A fitter presses this with a pen, at about 10 N, to trip an overload relay by hand. It must also show the relay's state: flush with the roof when set, sunk when tripped.

Datum is the roof's top face at the axis of a 3.3 mm hole; the roof is 2 mm thick. The trip rocker carries a peg, 2.4 mm in diameter, whose centre is 3.3 mm right and 17 mm down when set. On a trip it moves 1.1 mm down and 1.3 mm left. The peg extends from 0.2 to 4 mm behind the axis.

Between 7 and 9.5 mm down, the housing has an upright groove, open to the rear, from 1.45 mm left to 0.45 mm right of the axis. Its floor is 0.15 mm in front of the axis. Between 4.6 and 6.4 mm down, a rib of the lid comes to 1.65 mm behind the axis. Quantity: 100,000 a year.

The pin must push the peg down and also be drawn down by it, so its foot is a fork round the peg. The fork opens to the right and is 2.6 mm high, which leaves 0.2 mm of play. Its jaws reach 4.6 mm to the right, enough for the peg's sideways movement.

The head is 3 mm in diameter and 4.5 mm long. When it sinks about 1 mm, the lower half of the 2 mm roof still guides it. A flat stem, 1.6 × 1.5 mm, runs down the housing's groove, and the lid keeps it there.

The peg lies 3.8 mm beside the stem's middle. A 10 N push bends the stem with 38 N mm / 0.64 mm³ = 59 MPa, if the guides take none of it. Glass-filled polyamide carries that for a brief push. The whole pin is one injection moulding.

CAD program (FreeCAD, mm):

```python
"""Test pin. Pressed with a pen it throws the rocker; it stands flush when set and sunk when tripped.

The roof's top face, the brief's datum, lies at z = 103; x (right) and y (rear) count from the pin's axis.
But the x of ROCKER_PIVOT counts from the relay's middle, 6.4 mm left of that axis, and TEST_PEG counts from ROCKER_PIVOT.
"""

from math import cos, radians, sin
import FreeCAD as App
import Part
from FreeCAD import Vector

TOP = 103
TEST_D = 3
STEM_X = (-1.3, 0.3)  # of the test pin, from its head
ROCKER_PIVOT = (13.5, 80)
TEST_PEG = (-3.8, 6)


def swung(point, pivot, angle=0):
    """Where a point of a lever lies, with the lever on its pivot and turned by angle."""
    c, s = cos(radians(angle)), sin(radians(angle))
    return pivot[0] + point[0] * c - point[1] * s, pivot[1] + point[0] * s + point[1] * c


def block(xs, ys, zs):
    return Part.makeBox(xs[1] - xs[0], ys[1] - ys[0], zs[1] - zs[0], Vector(xs[0], ys[0], zs[0]))


def disc(centre, d, zs, arc=(0, 360)):
    """An upright cylinder, or its sector between two angles."""
    base, axis = Vector(*centre, min(zs)), Vector(0, 0, 1)
    body = Part.makeCylinder(d / 2, abs(zs[1] - zs[0]), base, axis, arc[1] - arc[0])
    return body.rotated(base, axis, arc[0])


z = swung(TEST_PEG, ROCKER_PIVOT)[1]
pin = disc((0, 0), TEST_D, (98.5, TOP))
pin = pin.makeChamfer(0.2, [max(pin.Edges, key=lambda e: e.CenterOfMass.z)])
pin = pin.fuse(block(STEM_X, (0, 1.5), (z, 98.6)))
pin = pin.fuse(block((STEM_X[0], 4.6), (0, 1.5), (z - 2.6, z + 2.9))).removeSplitter()
pin = pin.cut(block((STEM_X[1], 4.6), (0, 1.5), (z - 1.35, z + 1.25)))

result = pin.removeSplitter()
Part.show(result)
```
